The drone's tail comes off by hand. Design the bulkhead at the tail's front end, 250 a year.

Datum: the joint face, on the axis of the 20 x 19 mm boom tube, which is bonded in behind and must not turn. Two 11.95 mm guide tubes, 32 mm to each side, are bonded in and run 55 mm forward into the centre body. That body has a pocket of 45 x 31 mm on the axis, 33 mm deep, with a blind-mate connector of 26 x 14 x 10 mm at its floor. Its bulkhead is 2.5 mm thick. Catch windows, 12.6 mm wide, lie 37 mm above the axis with their outer edges 42.2 mm to each side. Release must work by squeezing both flanks.

The skin is about 120 mm wide here. A satellite receiver, 36 x 36 x 11 mm, sits 44 mm above the axis. Leads pass to the connector. The tail rotor lifts with 17 N, 665 mm behind the joint.

The joint sees 17 x 0.665 = 11.3 N m. The two guide tubes carry it, 5.7 N m each, so the plug's main duty is to hold them truly. Their sockets are 42.5 mm deep, and a web and a cross wall tie them to the boom's sleeve. The 0.3 mm of play is for glue, since the tubes are bonded while they stand in a gauge.

All this, with latches and shelf, is one piece of sintered PA12. It is built so that the latch arms lie in the layers, where the material bends best.

A ridge across the boom socket's floor enters a V in the tube's end and stops it turning. The hollow spigot, 44 x 30 mm, has 0.5 mm of room all round in its pocket, so it carries only the connector.

Each latch arm is 12 mm wide and 4 mm thick, with a 1.5 mm barb and a 14 mm button in the flank. A bar between the arms' roots takes the squeeze. A 1.5 mm shelf holds the receiver.

CAD program (CadQuery, mm):

```python
"""Tail plug. Front bulkhead of the rear fuselage: sockets for the guide tubes and the boom, the spigot that carries the plug, two latches and the receiver's shelf.
Drawn in the aircraft's axes: x to port, y aft, z up. The joint is at y = 640, with this piece's face 0.2 behind it; the boom tube's axis is at x = 0, z = -37."""

import math
import cadquery as cq

PLAY = 0.2
FIT = 0.3
PLATE = 2.5
KEY = 3
CONTACT_FLANGE = (1.5, 1)
CONTACT_RECESS = 0.3
FUSELAGE = [
    (3, 2.5, -59, -54, -56.5, 2, 2), (6, 6.5, -63, -50, -56.5, 2, 2), (12, 10.5, -67, -46, -56, 2, 2), (25, 16, -72, -39, -56, 2, 2.1),
    (54, 26, -80, -25, -54, 2, 2.3), (96, 37, -88, -8, -50, 2.1, 2.6), (138, 47, -94, 8, -44, 2.1, 2.9), (225, 61, -100, 30, -24, 2.2, 3),
    (275, 67, -102, 39, -13, 2.2, 3.1), (344, 72, -103, 46, -13, 2.2, 3.2), (450, 73, -100, 50, -13, 2.2, 3.2), (544, 68, -93, 47, -13, 2.2, 3),
    (640, 60, -84, 40, -13, 2.2, 2.7), (797, 48, -74, 26, -20, 2.2, 2.4), (960, 36, -66, 11, -26, 2.2, 2.2), (1130, 27, -60, -3, -32, 2.2, 2.2),
    (1337, 20, -56, -16, -37, 2.1, 2.1), (1420, 16, -53, -22, -38, 2, 2), (1452, 11, -49, -28, -39, 2, 2), (1464, 5.5, -45, -34, -39.5, 2, 2),
    (1467, 2, -41.5, -37.5, -39.5, 2, 2),
]
TAIL_SEAM = 640
BOOM_Z = -37
BOOM_D = 20
SLEEVE_WALL = 1.8  # of sintered sockets for tubes
SPIGOT, TAIL_PLUG, TAIL_BUTTON, TAIL_LATCH_X = (44, 30, 33), (26, 14, 10), (672, 14), 42
GUIDE_X = 32
GUIDE_BORE = 12
GUIDE_D = 11.95
PLUG_SLEEVE = 40
RECEIVER_AT = (0, 668, 7)
LATCH_LENGTH, LATCH_WIDTH, LATCH_THICK, BARB, LATCH_TRAVEL = 58, 12, 4, 1.5, 2.1
SIDE_WAY = (16, BOOM_Z + 4)  # x and z of the holes beside the boom tube


def about(middle, size):
    return middle - size / 2, middle + size / 2


def brick(x, y, z):
    """A block between two values on each axis."""
    return cq.Workplane("XY", origin=(x[0], y[0], z[0])).box(x[1] - x[0], y[1] - y[0], z[1] - z[0], centered=False)


def across(x, y, z):
    """A workplane across the fuselage: to starboard, up; extrudes aft."""
    return cq.Workplane(cq.Plane((x, y, z), (-1, 0, 0), (0, 1, 0)))


def rod(at, y, d):
    """A round boss or hole along y."""
    return across(at[0], y[0], at[1]).circle(d / 2).extrude(y[1] - y[0])


def bore(at, mouth, end, d, lead=0.5):
    """A hole along y with a lead-in at its mouth."""
    r, step = d / 2, math.copysign(lead, end - mouth)
    return (
        cq.Workplane("XY", origin=(at[0], 0, at[1]))
        .polyline([(0, mouth), (r + lead, mouth), (r, mouth + step), (r, end), (0, end)])
        .close()
        .revolve(360, (0, 0, 0), (0, 1, 0))
    )


def pad(width, height, corner, at, y):
    """A block along y with rounded corners."""
    return across(at[0], y[0], at[1]).rect(width, height).extrude(y[1] - y[0]).edges("|Y").fillet(corner)


def even(rows, count):
    """Rows at even steps, on curves that pass through the given ones and never overshoot them."""
    steps = [math.hypot(b[0] - a[0], 3 * max(abs(v - u) for u, v in zip(a[1:4], b[1:4]))) ** 0.8 for a, b in zip(rows, rows[1:])]
    rates = [[(v - u) / h for u, v in zip(a, b)] for a, b, h in zip(rows, rows[1:], steps)]
    slopes = [rates[0], *([2 * p * q / (p + q) if p * q > 0 else 0 for p, q in zip(a, b)] for a, b in zip(rates, rates[1:])), rates[-1]]
    out = []
    for i in range(count):
        s, k = i * sum(steps) / (count - 1), 0
        while k < len(steps) - 1 and s > steps[k]:
            s, k = s - steps[k], k + 1
        t, h = s / steps[k], steps[k]
        out.append([(1 + 2 * t) * (1 - t) ** 2 * a + t * (1 - t) ** 2 * h * p + t * t * (3 - 2 * t) * b + t * t * (t - 1) * h * q
                    for a, b, p, q in zip(rows[k], rows[k + 1], slopes[k], slopes[k + 1])])
    return out


def oval(y, half, bottom, top, mid, above, below):
    """A fuselage section across y. Both halves lean in from the widest line, which gives the draft."""
    edges = []
    for high, power in ((top - mid, above), (bottom - mid, below)):
        lean = 0.03 * abs(high)
        turns = [k * math.pi / 200 for k in range(201)]
        rise = [abs(math.sin(t)) ** (2 / power) if 0 < k < 200 else 0 for k, t in enumerate(turns)]
        fine = [cq.Vector((half - lean * r) * math.copysign(abs(math.cos(t)) ** (2 / power), math.cos(t)), y, mid + high * r)
                for t, r in zip(turns, rise)]
        run = [0]
        for a, b in zip(fine, fine[1:]):
            run.append(run[-1] + (b - a).Length)
        points = [fine[0]]
        for k in range(1, 10):
            s = run[-1] * k / 10
            i = sum(r <= s for r in run) - 1
            points.append(fine[i] + (fine[i + 1] - fine[i]) * ((s - run[i]) / (run[i + 1] - run[i])))
        points.append(fine[-1])
        ways = [cq.Vector(-lean, 0, way * high).normalized() * (run[-1] / 10) for way in (1, -1)]
        edges.append(cq.Edge.makeSpline(points, tangents=ways, parameters=list(range(11)), scale=False))
    return cq.Wire.assembleEdges(edges)


def stations(front, rear):
    """Fuselage rows from one y to another, closer together where the outline turns."""
    fine = even(FUSELAGE, 1200)
    rows = [row for row in fine if front <= row[0] <= rear]
    steps = max(3, round(len(rows) / 22))
    picked = [rows[round(k * (len(rows) - 1) / steps)] for k in range(steps + 1)]
    return [[front, *picked[0][1:]], *picked[1:-1], [rear, *picked[-1][1:]]]


def fuselage(front, rear):
    return cq.Workplane(obj=cq.Solid.makeLoft([oval(*row) for row in stations(front, rear)]))


def latch(y, skin):
    """The port latch: a sprung arm in its frame. The barb catches behind the mating plate; the button ends flush with the skin."""
    hook, side = -(PLATE + 1.5 * PLAY), LATCH_WIDTH / 2
    button = (
        cq.Workplane("YZ", origin=(TAIL_LATCH_X + 2, TAIL_BUTTON[0], 0))
        .circle(TAIL_BUTTON[1] / 2)
        .extrude(40)
        .intersect(skin)
    )
    blade = (
        cq.Workplane("XY")
        .polyline([(0, LATCH_LENGTH), (0, hook), (PLAY + BARB, hook), (PLAY + BARB, hook - 1),
                   (-0.8, hook - 6), (-LATCH_THICK, hook - 6), (-LATCH_THICK, LATCH_LENGTH)])
        .close()
        .extrude(side, both=True)
    )
    arm = (
        brick((-LATCH_THICK - 1, 0), (0, LATCH_LENGTH + 4), (-side - 3.5, side + 3.5))
        .cut(brick((-LATCH_THICK - 2, 1), (-1, LATCH_LENGTH), (-side - 1, side + 1)))
        .union(blade)
        .union(brick((0, 2.5), about(TAIL_BUTTON[0] - y, 6), (-side, side)))
    )
    return arm.translate((TAIL_LATCH_X, y, 0)).union(button)


def latch_window(y):
    """The port arm's way through its own plate."""
    side, depth = LATCH_WIDTH / 2 + 1, LATCH_THICK + LATCH_TRAVEL
    return brick((TAIL_LATCH_X - depth, TAIL_LATCH_X + 1), (y - 1, y + PLATE + 1), (-side, side))


PLUG_Y = (TAIL_SEAM + PLAY, TAIL_SEAM + PLAY + PLATE)
BOOM_SLEEVE = BOOM_D + 2 * SLEEVE_WALL

(width, height, depth), (face, back) = SPIGOT, PLUG_Y
tip, skin, end = TAIL_SEAM - depth, fuselage(TAIL_SEAM - 10, 720), back + PLUG_SLEEVE
through = (face - 1, back + 1)

plug = pad(width, height, 3, (0, BOOM_Z), (tip, face)).faces("<Y").edges().chamfer(1)
plug = (
    plug.union(fuselage(*PLUG_Y))
    .union(rod((0, BOOM_Z), (back, end + 2), BOOM_SLEEVE))
    .union(brick((-GUIDE_X, GUIDE_X), (back, end), (BOOM_Z - 6.5, BOOM_Z - 5)))  # web
    .union(brick((-GUIDE_X, GUIDE_X), (end, end + 2), about(BOOM_Z, GUIDE_BORE + 2 * SLEEVE_WALL)))  # cross wall
)
for x in (GUIDE_X, -GUIDE_X):  # the tubes are bonded in while they stand in a gauge
    plug = plug.union(rod((x, BOOM_Z), (back, end + 2), GUIDE_BORE + 2 * SLEEVE_WALL))
    plug = plug.cut(bore((x, BOOM_Z), face, end, GUIDE_D + FIT))

shelf = brick((-19, 19), (back, RECEIVER_AT[1] + 19), (RECEIVER_AT[2] - 1.5, RECEIVER_AT[2]))
rib = (
    cq.Workplane("YZ")
    .polyline([(back, BOOM_Z), (back + 38, BOOM_Z), (back + 20, RECEIVER_AT[2] - 1), (back, RECEIVER_AT[2] - 1)])
    .close()
    .extrude(0.8, both=True)
)
plug = plug.union(shelf).union(rib)
plug = plug.cut(pad(width - 4, height - 4, 2, (0, BOOM_Z), (tip + PLATE, face)))

# The hole for the blind-mate connector, and the rebate on which its flange stops
(plug_width, plug_depth, plug_height), (rim, thick) = TAIL_PLUG, CONTACT_FLANGE
plug = plug.cut(brick(about(0, plug_width + FIT), (tip - 1, tip + plug_height + 5), about(BOOM_Z, plug_depth + FIT)))
plug = plug.cut(
    brick(about(0, plug_width + 2 * rim + FIT), (tip - 1, tip + CONTACT_RECESS + thick), about(BOOM_Z, plug_depth + 2 * rim + FIT))
)

# The boom's socket, with the ridge across its floor
key = (
    cq.Workplane("YZ")
    .polyline([(back - 0.2, BOOM_Z - KEY - 0.2), (back - 0.2, BOOM_Z + KEY + 0.2), (back + KEY, BOOM_Z)])
    .close()
    .extrude((BOOM_D + 1) / 2, both=True)
)
plug = (
    plug.cut(bore((0, BOOM_Z), end + 2, back, BOOM_D + FIT))
    .union(key)
    .cut(rod((0, BOOM_Z), (face - 1, back + KEY + 1), BOOM_D - 3))
)

for side in (1, -1):
    plug = plug.cut(rod((side * SIDE_WAY[0], SIDE_WAY[1]), (face - 1, end + 3), 5))
    plug = plug.cut(pad(26, 16, 5, (side * 17, -6), through))
plug = plug.cut(pad(44, 20, 3, (0, RECEIVER_AT[2] + 10), through))  # the receiver comes out here
plug = plug.cut(pad(48, 14, 6, (0, -66), through))

window, port_latch = latch_window(face), latch(face, skin)
plug = plug.cut(window).cut(window.mirror("YZ"))
plug = plug.union(port_latch).union(port_latch.mirror("YZ"))
plug = plug.union(
    brick(about(0, 2 * TAIL_LATCH_X - 4), (face + LATCH_LENGTH, face + LATCH_LENGTH + 4), (-2.5, 2.5))
)  # takes the squeeze of both buttons

result = plug
```
